On some wheel axles of a robot one of two chain positions is empty. This part fills it and keeps the neighbours in place.

- Axle: 12.7 mm hexagon, 14.7 mm across its corners, turning.
- Length to fill: 14 mm.
- On one side it may meet a bearing's inner ring, 20 mm across. The outer ring begins just outside that and stands still.
- On the other side lies a sprocket's hub, 19 mm across, or a collar fixed to the axle, 28 mm.
- It turns with the axle but passes no torque.
- Worst end load: the robot's whole sideways grip on one wheel, 370 N.
- It slides on by hand.

Eight are needed a year, for dry indoor use.

No torque passes, so the bore need not be hexagonal. A plain 15 mm hole clears the axle's corners by about 0.17 mm a side, and saves broaching.

The outside is 19.05 mm, a stock bar size. It stays inside the 20 mm inner ring, so it cannot rub on the ring that stands still, and it matches the sprocket's hub. The wall is 2 mm.

End load gives 370 / 85 = 4.4 MPa on the chamfered ends, so aluminium 6061 does and keeps the weight down. The part is drilled, faced to 14 mm and parted off in the lathe, with 0.4 mm chamfers outside. Both ends are alike, so it cannot go on the wrong way round.

The model, in FreeCAD:

```python
"""Axle spacer."""

import FreeCAD as App
import Part
from FreeCAD import Vector

LEAD_IN = 0.4
LANE = 14


def sleeve(diameter, bore, length):
    body = Part.makeCylinder(diameter / 2, length)
    # outer corners are chamfered
    rims = [e for e in body.Edges if isinstance(e.Curve, Part.Circle)]
    body = body.makeChamfer(LEAD_IN, rims)
    return body.cut(Part.makeCylinder(bore / 2, length + 2, Vector(0, 0, -1)))


AXLE_SPACER = (19.05, 15, LANE)

result = sleeve(*AXLE_SPACER)
Part.show(result)
```
